A pump rotor slides onto a splined shaft and must be clamped there from the front, at 15 kN, yet come off for every seal change. Product at up to 8 bar surrounds the joint and must not get into the spline.

From the rotor's front face: a recess 30 mm across and 7 mm deep, with a 0.5 mm chamfer at its mouth. The spline opens in its floor, 23.2 mm across. The shaft ends 0.85 mm below that floor and has an M10 × 1.5 thread, 21 mm deep, behind a centre 11.5 mm wide at its mouth. The pump's cover is only 0.15 mm in front of the rotor, so nothing may stand out.

The rotor turns at 1,000 rpm in either direction. Milk, cream and syrup must rinse off in an 80 °C caustic wash, with no pocket that holds them. There are two per pump, so 600 a year.

The screw is both clamp and plug. Its head is 29.8 mm across and 6.9 mm high, so it fills the recess and lies 0.1 mm under the rotor's face. An ordinary M10 head, 16 mm across, would drop into the 23.2 mm spline opening.

A 2 mm O-ring in the head's rim, squeezed 20%, keeps product out of the spline. Two crossed slots, 4 mm wide and 2.5 mm deep, take the tool. They are shallow, with 1 mm radii along the floor, so they rinse out where a deep socket would hold milk. They end 2.4 mm short of the O-ring groove.

The wide head rubs at a mean radius of about 13 mm, twice that of an ordinary M10 head, so the usual factor of 0.2 is too low here. At a friction of 0.15 the head takes 15,000 × 0.15 × 0.013 = 29 N m and the thread about 15 N m, so the 15 kN needs about 45 N m; 30 N m would give only 10 kN. At the 7.9 mm thread relief the 15 kN makes 15,000 / 49 = 306 MPa, and tightening adds twist, which brings it to about 410 MPa. 316L would yield, so the screw is stainless 17-4PH, 1.4542, aged to H1025, which yields at 1,000 MPa. The 18 mm shank puts about 14 mm of thread into the shaft. It is turned and threaded, then the slots are milled and it is polished.

The model, in build123d:

```python
"""Rotor screw: z = 0 is the underside of its head, on the floor of the rotor's recess; z runs forward, out of the rotor."""

from build123d import *

CHAMFER = 1
RECESS_D, RECESS_DEEP = 30, 7
HEAD_D, HEAD_T, HEAD_GLAND, SCREW_L = RECESS_D - 0.2, RECESS_DEEP - 0.1, 4.5, 18  # the M10 rotor screw's head fills its recess
CROSS_L, CROSS_W, CROSS_DEEP, CROSS_R = 22, 4, 2.5, 1  # its slots, for a drag-link socket
GLAND_W, GLAND_DEEP = 2.65, 1.5  # for 2 mm O-rings
RELIEF_W = 3
UP, DOWN = (Align.CENTER, Align.CENTER, Align.MIN), (Align.CENTER, Align.CENTER, Align.MAX)


def turned(*points):
    """A half section of (diameter, z) points, revolved about z."""
    with BuildPart() as part:
        with BuildSketch(Plane.XZ):
            Polygon(*[(d / 2, z) for d, z in points], align=None)
        revolve(axis=Axis.Z)
    return part.part


def ring(bore, outside, z0, z1):
    return turned((bore, z0), (outside, z0), (outside, z1), (bore, z1))


def gland(d, z):
    """The groove for a 2 mm O-ring in a diameter d."""
    return ring(d - 2 * GLAND_DEEP, d + 1, z - GLAND_W / 2, z + GLAND_W / 2)


def relief_d(d, pitch):
    return d - 1.4 * pitch


with BuildPart() as slot:
    with BuildSketch(Plane.XY.offset(HEAD_T - CROSS_DEEP)):
        SlotOverall(CROSS_L, CROSS_W)
    extrude(amount=HEAD_T)
    fillet(slot.edges().group_by(Axis.Z)[0], CROSS_R)
with BuildPart() as screw:
    Cylinder(5, SCREW_L, align=DOWN)
    chamfer(screw.edges().sort_by(Axis.Z)[0], CHAMFER)
    add(ring(relief_d(10, 1.5), 11, -RELIEF_W, 0), mode=Mode.SUBTRACT)
    Cylinder(HEAD_D / 2, HEAD_T, align=UP)
    add(gland(HEAD_D, HEAD_GLAND), mode=Mode.SUBTRACT)
    with Locations(Rot(Z=0), Rot(Z=90)):
        add(slot.part, mode=Mode.SUBTRACT)

result = screw.part
```
